Twenty-one flat steel tines, 4 mm wide on 6 mm centres, need a rear support on a thumb piano. The row is 124 mm wide, on a spruce soundboard 132 mm wide whose grain runs along the tines.

Take the support's centreline as datum. The tines must bear 9 mm above the board there. They press down with about 25 N each, permanently, and slope down toward the head by a degree or so. Their ends lie 11 mm beyond. A steel foot ends 6.5 mm in front of the centreline, and the box ends 17 mm behind it.

Some tines are pushed in last, tail first from the front, and have to ride up over this part. Later all are tapped lengthwise in tuning. The height decides how hard they are clamped, so it must hold within about 0.1 mm. Yearly need: 20,000.

Height matters most here, and a moulder holds it well on long lengths. I make the support as one constant section in beech, which is hard enough for the tines' narrow contact, then crosscut it to 132 mm and varnish it.

The section is 12 wide, which leaves 0.5 mm to the steel foot, and 9 high at the middle. Its top is a flat arc of R12 that falls to 7.4 mm at the edges. The arc gives each tine one clear line of contact, and it is the ramp that a tail climbs when it is pushed in from the front. A flat top would meet that tail with a full-height square edge.

The strip lies across the soundboard's grain. As the tines hold it down with some 525 N in all, glue need only locate it, and a short glue line at the middle leaves the board freer to swell.

The part in OpenSCAD (millimetres):

```openscad
// Backstop.

$fn = 96;

WIDTH = 132;
STRIP_W = 12;
BACKSTOP_H = 9;
CROWN_R = 12;
crown = BACKSTOP_H - CROWN_R;
crown_angle = asin(STRIP_W / 2 / CROWN_R);
crown_steps = 32;

module profile() {
    polygon(concat(
        [[-STRIP_W / 2, 0], [STRIP_W / 2, 0]],
        [for (i = [0 : crown_steps])
            let (a = crown_angle * (1 - 2 * i / crown_steps))
            [CROWN_R * sin(a), crown + CROWN_R * cos(a)]]
    ));
}

module backstop() {
    rotate([90, 0, 90])
        linear_extrude(height = WIDTH, center = true)
            profile();
}

backstop();
```
